A wire stripper tips its guide tube up by 6.7° for every piece it cuts, and this pivot carries the tube. Measured along the pivot from the front plate's face, the changeable tube (5.95 mm outside) crosses the axis 38 mm in front, and wire up to 3.8 mm thick enters from the right; two bearings of 8 × 16 × 5 mm sit with their outer faces 16 mm in front and 1 mm behind, and a lever with an 8 mm bore sits from 9 to 17 mm behind. A solenoid pulls that lever with up to 50 N at 36 mm from the axis, and a 0.5 mm washer on the bearing housing's front face, 16 mm in front, reaches within 7.5 mm of the axis; we need 500 a year for dry workshops, where a full shift means thousands of tips.

Tube and lever must keep their angle to each other under 50 × 0.036 = 1.8 N·m, so one solid piece joins them: a 16 mm head for the tube and an 8 mm shaft for bearings and lever. The lever's set screw stands on a milled flat. The tube's seat is reamed parallel to that flat, so the lever's position sets the tube's.

The tube slips into a 6 mm cross bore and is held by an M5 screw from the front, which lets it be changed. On the right the bore opens into a cone 11 mm wide that leads the wire in.

Between head and bearing a 10.5 mm collar touches only the inner ring, and leaves a 2.5 mm gap for the washer.

The front journal is tight; the rear one slips, so fitting it sends no force through the balls. Stainless 303 turns well and needs no plating for the wire to rub off.

CAD program (CadQuery, mm):

```python
"""Tube holder. The pivot lies along z: z = 0 is the front plate's face, and +z runs behind it. In the machine +x is up and +y is right."""

from math import radians, tan
import cadquery as cq

BEARINGS = {"688": (8, 16, 5), "694": (4, 11, 4), "F6800": (10, 19, 5), "6901": (12, 24, 6)}
SLIP = 0.02
JOURNAL_FIT = 0.005
CHAMFER = 0.5
JOURNAL_RELIEF = 0.3
CENTRE_D = 3
WIRE_Y = -38
STEM_FLAT = 3
STEM_FLAT_L = 8
TUBE_D = 6
HOLDER_D = 16
HOLDER_FRONT = -50
HOLDER_SHAFT_D = 8
HOLDER_COLLAR_D = 10.5
HOLDER_MOUTH_D = 11
BOSS_FLOOR = 1
BOSS_L = 16
LEVER_Y = 9
LEVER_HUB_L = 8


def journals(number, start, end):
    """Corners of the seats for a pair of bearings, relieved between them. The front seat is tight; bearings slip over the rear one."""
    d, _, width = BEARINGS[number]
    front, rear, relief = d + JOURNAL_FIT, d - JOURNAL_FIT, d - JOURNAL_RELIEF
    return [
        (front, start),
        (front, start + width),
        (relief, start + width + 1),
        (relief, end - width - 1),
        (rear, end - width),
        (rear, end),
    ]


end, shoulder, slip = LEVER_Y + LEVER_HUB_L, -BOSS_L - 2.5, HOLDER_SHAFT_D - SLIP

# corners (diameter, z)
head = [
    (0, HOLDER_FRONT),
    (HOLDER_D - 2 * CHAMFER, HOLDER_FRONT),
    (HOLDER_D, HOLDER_FRONT + CHAMFER),
    (HOLDER_D, shoulder),
    (HOLDER_COLLAR_D, shoulder),
    (HOLDER_COLLAR_D, -BOSS_L),
]
stem = [
    (slip, BOSS_FLOOR),
    (slip, end - CHAMFER),
    (slip - 2 * CHAMFER, end),
    (CENTRE_D, end),
    (0, end - CENTRE_D / 2 / tan(radians(30))),  # a centre hole has 60 degrees
]
corners = [*head, *journals("688", -BOSS_L, BOSS_FLOOR), *stem]

part = (
    cq.Workplane("XZ")
    .polyline([(d / 2, z) for d, z in corners])
    .close()
    .revolve(360, (0, 0, 0), (0, 1, 0))
)

# the countersink leads the wire in
part = part.copyWorkplane(
    cq.Workplane("ZX", origin=(0, HOLDER_D / 2, WIRE_Y))
).cskHole(TUBE_D, HOLDER_MOUTH_D, 90)

part = part.copyWorkplane(
    cq.Workplane("XY", origin=(0, 0, WIRE_Y))
).hole(5, WIRE_Y - HOLDER_FRONT)

# a flat for a set screw on the +x side of the shaft
part = part.cut(
    cq.Workplane("XY", origin=(STEM_FLAT, 0, end - 3))
    .box(5, 12, STEM_FLAT_L, centered=(False, True, True))
)

result = part
```
